Two upright walls, 200 mm apart inside, carry the magnetic drive of an indoor 12 kV circuit breaker. Positions are (forward, up) in mm from the main shaft's axis, for both walls together.

- Rear wall: upright at -20; below +101 it leans back 19°.
- Roof: +334. Sill: -110.5, from 94 forward.
- Shaft bearing's boss: 76 diameter.
- Actuator, M8: (43, 90/175), (93, 90/175). It loads each wall with 1,400 N.
- Damper channel, 58 x 34: top centre (68, -52); 2,700 N on each wall.
- Spring bar, 12 diameter: (60, -104).
- Capacitor shelf: top +140, from -20 to 84.
- Lug, 26 x 6: top centre (-35, -50).
- Electrics, M4: (84, -26/-10), (94, 229/271), (98, 286/314), (73, 293/307).
- Leads cross between (17, 260) and (40, 308).
- A 16 mm cable loom lies on the sill, centred 126 forward.
- 2,400 a year.

Everything the walls carry can be met by one flat plate, so I laser-cut it from 4 mm S235 and weld it into the housing. One blank has the holes for both walls and serves on either side.

Stress doesn't set the thickness: the damper's 2,700 N on two flanges 34 mm high makes 2,700/(2 x 34 x 4) = 10 MPa. But 4 mm gives the M4 screws 5.7 turns of thread, so the electrics need no nuts behind the wall. The actuator's holes are 9 mm, which leaves room for welding errors.

The bearing's boss passes through a 76.2 mm hole. A window of 62 x 80 with 12 mm corners surrounds the crossing leads. Below about -60 the front edge steps back from 122 to 112, which leaves 6 mm to the loom. The underside is arched between rear wall and foot, and its level part still runs 2 mm below the lug. The plate is powder-coated with the housing.

CAD program (CadQuery, mm):

```python
"""Partition. Y is forward and Z is up; the main shaft's axis, from which the brief measures, is at Y 168, Z 170."""

from math import atan2, cos, degrees, radians, sin, tan
import cadquery as cq

SIDES = (-1, 1)
PLATE_T = 3
KNEE_Y = 93
WALL_Y = 145
BASE_Z = 52
SHELF_Z = 120
KNEE_Z = 272
ROOF_Z = 507
FOOT_T = 5
FOOT_Z = BASE_Z + FOOT_T
PARTITION_T = 4
PARTITION_Y = 290
PARTITION_FOOT_Y = (205, 280)
PARTITION_STEP_Z = 110
HEEL_L, ARCH, CABLE_WINDOW = 150, (150, 112), ((191, 450), 62, 80, 12)  # of the partitions
COUNTER_AT = (-30, 152)
SHEET_T = 2.5
SHAFT = (168, 170)
MAIN_BOSS = (76, 26)
DRIVE_PIN = (236, 150)
ACTUATOR_Y = DRIVE_PIN[0]
YOKE_Z = 208
YOKE_H = 166
ACTUATOR_Z = YOKE_Z + YOKE_H / 2
MOUNT_Y, MOUNT_Z = 25, (-31, 54)
COUNTER_SCREW = 8
COUNTER_FOOT_Y = 252
GUARD_SCREWS = [(241, 463), (241, 477)]
BANK_FUSE_AT = (266, 470)
BANK_FUSE_SCREW = 14
FUSE_AT = (262, 420)
FUSE_SCREW = 21


def polar(centre, radius, angle):
    return centre[0] + radius * cos(radians(angle)), centre[1] + radius * sin(radians(angle))


def heading(a, b):
    return degrees(atan2(b[1] - a[1], b[0] - a[0]))


CLEAR = {3: 3.4, 4: 4.5, 5: 5.5, 6: 6.6, 8: 9, 10: 11, 12: 13}  # ISO 273


def corner(y, z):
    """Selects the plate's edge through the corner (y, z)."""
    return cq.selectors.NearestToPointSelector((PARTITION_T / 2, y, z))


wall, slope = WALL_Y + PLATE_T, heading((WALL_Y, KNEE_Z), (KNEE_Y, SHELF_Z))
knee = (wall, KNEE_Z + PLATE_T * tan(radians(slope + 90) / 2))
heel, bottom, top = polar(knee, HEEL_L, slope), FOOT_Z + SHEET_T, ROOF_Z - PLATE_T

plate = (
    cq.Workplane("YZ")
    .polyline([
        heel,
        (heel[0] + 8, ARCH[1]),
        ARCH,
        *[(y, bottom) for y in PARTITION_FOOT_Y],
        (PARTITION_FOOT_Y[1], PARTITION_STEP_Z - 10),
        (PARTITION_Y, PARTITION_STEP_Z),
        (PARTITION_Y, top),
        (wall + 6, top),
        (wall, top - 6),
        knee,
    ])
    .close()
    .extrude(PARTITION_T)
    .edges(corner(*ARCH)).fillet(10)
    .edges(corner(PARTITION_FOOT_Y[1], PARTITION_STEP_Z - 10)).fillet(5)
    .edges(corner(*knee)).fillet(6)
)

mounts = [(ACTUATOR_Y + s * MOUNT_Y, ACTUATOR_Z + z) for s in SIDES for z in MOUNT_Z]
screws = [
    *[(COUNTER_FOOT_Y, COUNTER_AT[1] + s * COUNTER_SCREW) for s in SIDES],
    *[(FUSE_AT[0], FUSE_AT[1] + s * FUSE_SCREW) for s in SIDES],
    *[(BANK_FUSE_AT[0], BANK_FUSE_AT[1] + s * BANK_FUSE_SCREW) for s in SIDES],
    *GUARD_SCREWS,
]
plate = (
    plate
    .pushPoints([SHAFT]).circle((MAIN_BOSS[0] + 0.2) / 2).cutBlind(PARTITION_T)
    .pushPoints(mounts).circle(CLEAR[8] / 2).cutBlind(PARTITION_T)
    .pushPoints(screws).circle(4 / 2).cutBlind(PARTITION_T)
)

# cable way
centre, width, height, radius = CABLE_WINDOW
cable_way = (
    cq.Workplane("YZ")
    .center(*centre)
    .rect(width, height)
    .extrude(PARTITION_T)
    .edges("|X").fillet(radius)
)

result = plate.cut(cable_way)
```
